- Rotor shaft of a 200 W servo motor, 3,000 rpm, 1.92 N m peak. Stations in mm from the mounting face, positive into the motor.
- Output: 9.525 mm, reaching −20.6, with a flat 8.6 over and 16 long
- 196 N across at −10.3; 68 N along, either way
- Rubber lip seal for a 10 mm shaft, −1.4 to 5.6
- Front bearing, bore 12, 8.3 to 16.3, held both ways, fitted from the output end
- Rotor parts, bore 12, pressed on from the rear, 30.3 to 68.7; the two cores, 33.3 to 65.7, have a flat in the bore 5.23 from the axis
- Rear bearing, bore 8, 75.5 to 82.5, pushed forward by a spring
- Encoder hub, bore 7, from 95.8; M3 set screw at 99; nothing may pass 106
- The encoder's angle must match the rotor cores'
- 5,000 a year

Parts arrive from both ends, so the diameters climb from each end to one 15 mm collar between 16.3 and 30.3. The front bearing stops against its front face and the rotor parts against its back. A groove for a 12 mm retaining ring holds the bearing's other side. A 10 mm step stops the rear bearing.

C45 bar is turned from both ends. Bending peaks where the 10 mm seal land ends, at station 6: 196 N × 16.3 mm / 98 mm³ = 33 MPa, so no costlier steel is needed. The land is plunge-ground, because a spiral left by turning would pump oil past the lip. Plain C45 bar is too soft for it: about 200 HB, under 20 HRC, where a lip seal needs at least 45 HRC, or grit under the lip wears a groove and the seal leaks. So before grinding, the land is induction-hardened to 45 HRC or more, at least 0.3 mm deep when finished.

The rotor seat is knurled to 12.04 mm for the press fit. Three flats, for the output, the cores and the hub's screw, face the same way and are milled in one set-up, so the encoder is clocked to the rotor. Centre holes at both ends carry the shaft for grinding.

CAD program (build123d, mm):

```python
"""Shaft."""

from math import hypot, radians, tan
from build123d import *

SEAL_BORE = 10
FRONT_BEARING = (12, 28, 8, 17.1, 4.76)  # 6001: bore, outside, width, inner ring's outside, ball
FRONT_BEARING_AT = 8.3
SHAFT_GROOVE_D = 11.5
SHAFT_GROOVE_W = 1.1
STATOR_AT = 33
SHEET_T, SHEETS = 0.5, 66
STACK = SHEET_T * SHEETS
REAR_BEARING = (8, 22, 7, 12.5, 3.97)  # 608
REAR_BEARING_AT = 75.5
SHAFT_D, SHAFT_OUT, FLAT_OVER, FLAT_L = 9.525, 20.6, 8.6, 16  # NEMA 23, 3/8 inch
CENTRE_HOLE_D = 2.5
SEAL_LAND_AT, FRONT_SEAT_AT = -2.2, 6
COLLAR_D, REAR_COLLAR_D = 15, 10
CORE_BORE = 12
MAGNET_L = 16
END_PLAY = 0.1
CORE_PRESS = 0.04  # the seat has a straight knurl, which keeps the 3 mm aluminium balance rings at the cores' two ends fast when hot
ROW_L = MAGNET_L + 2 * END_PLAY
CORE_L = 2 * ROW_L
CORE_AT = STATOR_AT + (STACK - CORE_L) / 2
BALANCE_T = 3
STUB_D, STUB_AT, SHAFT_END = 6.99, 83.5, 105
CORE_FLAT = 5.2
STUB_FLAT = 3
STUB_FLAT_AT = 96


def slope(angle):
    return tan(radians(angle))


def section(*points):
    """Half a section through the axis, from (radius, height) points; a third size rounds that corner."""
    with BuildSketch(Plane.XZ) as half:
        Polygon(*[p[:2] for p in points], align=None)
        for r, z, rounding in (p for p in points if len(p) > 2):
            fillet(half.vertices().sort_by_distance((r, z))[0], rounding)
    return half.sketch


COLLAR_AT = FRONT_BEARING_AT + FRONT_BEARING[2]
CORE_SEAT_AT, CORE_SEAT_END = CORE_AT - BALANCE_T, CORE_AT + CORE_L + BALANCE_T
BEARING_PRESS = 0.006  # k5
SHAFT_STEPS = [  # diameter, from, to
    (SHAFT_D, -SHAFT_OUT, SEAL_LAND_AT),
    (SEAL_BORE, SEAL_LAND_AT, FRONT_SEAT_AT),  # the seal's land: induction-hardened to 45 HRC or more, at least 0.3 deep when finished, then plunge-ground free of lead, Ra 0.2 to 0.8 (DIN 3760)
    (FRONT_BEARING[0] + BEARING_PRESS, FRONT_SEAT_AT, COLLAR_AT),
    (COLLAR_D, COLLAR_AT, CORE_SEAT_AT),
    (CORE_BORE + CORE_PRESS, CORE_SEAT_AT, CORE_SEAT_END + 1),
    (REAR_COLLAR_D, CORE_SEAT_END + 1, REAR_BEARING_AT),
    (REAR_BEARING[0] + BEARING_PRESS, REAR_BEARING_AT, STUB_AT),
    (STUB_D, STUB_AT, SHAFT_END),
]


def shaft_profile():
    """Each step has a lead-in on the side that its part comes from."""
    points = []
    for k, (d, start, end) in enumerate(SHAFT_STEPS):
        before = SHAFT_STEPS[k - 1][0] if k else 0
        after = SHAFT_STEPS[k + 1][0] if k + 1 < len(SHAFT_STEPS) else 0
        r, lead, tail = d / 2, min(0.3, (d - before) / 2), min(0.3, (d - after) / 2)
        points += [(r - lead, start), (r, start + 0.3)] if lead > 0 else [(r, start)]
        points += [(r, end - 0.3), (r - tail, end)] if tail > 0 else [(r, end)]
    return [p for p, q in zip(points, points[1:] + [(0, 0)]) if hypot(p[0] - q[0], p[1] - q[1]) > 1e-6]


SHAFT_FLATS = [  # from the axis, from, to
    (FLAT_OVER - SHAFT_D / 2, -SHAFT_OUT, FLAT_L - SHAFT_OUT),
    (CORE_FLAT, CORE_AT - 0.3, CORE_SEAT_END + 1),
    (STUB_FLAT, STUB_FLAT_AT, SHAFT_END),
]

centre, groove_from = CENTRE_HOLE_D / 2, FRONT_BEARING_AT - SHAFT_GROOVE_W
with BuildPart() as shaft:
    revolve(section((0, -SHAFT_OUT + centre / slope(30)), (centre, -SHAFT_OUT), *shaft_profile(), (centre, SHAFT_END), (0, SHAFT_END - centre / slope(30))), Axis.Z)
    revolve(section((SHAFT_GROOVE_D / 2, groove_from), (COLLAR_D, groove_from), (COLLAR_D, FRONT_BEARING_AT), (SHAFT_GROOVE_D / 2, FRONT_BEARING_AT)), Axis.Z, mode=Mode.SUBTRACT)
    for flat, start, end in SHAFT_FLATS:
        with Locations((-flat, 0, start)):
            Box(COLLAR_D, COLLAR_D, end - start, align=(Align.MAX, Align.CENTER, Align.MIN), mode=Mode.SUBTRACT)

result = shaft.part
```
